Two parallel beams carry the track bed of a wafer-handling robot, each spanning 1,496 mm between the inner faces of a welded steel frame's end rails. Measured from mid-span, the bed stands on each beam's top by four hollow jack screws, 14 mm across, at ±210 and ±630 mm on the middle line; an M6 bolt passes down through each into a tapped steel bar, 25 × 6 × 1,300 mm, which the beam has to house under its top and hold at 0 and ±420 mm. The robot weighs 28 kg, travels along the beams and may at worst rest on one of them at mid-span, where a sag of about 1 mm is acceptable; 80 beams a year are needed for cleanroom use.

Stiffness decides this beam. With 28 kg at mid-span and hinged ends, a 40 × 40 × 3 mm steel tube (9.6 cm⁴) sags 275 N × (1,496 mm)³ / (48 E I), or about 0.95 mm. Aluminium of the same section would sag three times as much. The stress is only about 21 MPa. S235 also welds directly to the frame's end rails.

The 3 mm wall would give an M6 bolt just three turns of thread, so the bolts only pass through it, by four 6.6 mm holes, and hold in the bar inside. Around each hole the wall is left flat for the jack screw to stand on.

Three 10 mm holes in the same wall let the bar be plug welded from above. The bar has to slide in first, because both ends of the tube are closed once it is welded into the frame. The tube is sawn square at 1,496 mm.

The part in OpenSCAD (millimetres):

```openscad
// Track beam, drawn where it lies in the machine: y = 0 is mid-span,
// the beam's middle line is at x = -585 and its top at z = 685.

$fn = 96;

TUBE = 40;
TUBE_WALL = 3;
TUBE_CORNER = 4.5;
END = 788;  // the frame's end faces
LONG_Y = [-END + TUBE, END - TUBE];
TRACK_BEAMS_AT = [-585, -305];
PLUG_WELD = 10;
LEVEL_GAP = 2;
BED_Z = [687, 702];
BED_PITCH = 420;
TRACK_BEAM_TOP = BED_Z[0] - LEVEL_GAP;
CLEARANCE = 6.6;  // for the M6 bed screws
eps = 0.01;

function row(middle, pitch, count) =
    [for (k = [0 : count - 1]) middle + pitch * (k - (count - 1) / 2)];

module rounded_square(width, corner) {
    offset(r = corner)
        square(width - 2 * corner, center = true);
}

// A square tube along y, centred on the origin.
module tube(length) {
    rotate([90, 0, 0])
        linear_extrude(height = length, center = true)
            difference() {
                rounded_square(TUBE, TUBE_CORNER);
                rounded_square(TUBE - 2 * TUBE_WALL, TUBE_CORNER - TUBE_WALL);
            }
}

// Holes through the top wall, in a row along the beam.
module top_holes(d, ys) {
    for (y = ys)
        translate([TRACK_BEAMS_AT[0], y, TRACK_BEAM_TOP - TUBE_WALL - eps])
            cylinder(d = d, h = TUBE_WALL + 2 * eps);
}

difference() {
    translate([TRACK_BEAMS_AT[0], (LONG_Y[0] + LONG_Y[1]) / 2, TRACK_BEAM_TOP - TUBE / 2])
        tube(LONG_Y[1] - LONG_Y[0]);

    // bed screws
    top_holes(CLEARANCE, row(0, BED_PITCH, 4));

    // plug welds
    top_holes(PLUG_WELD, row(0, BED_PITCH, 3));
}
```
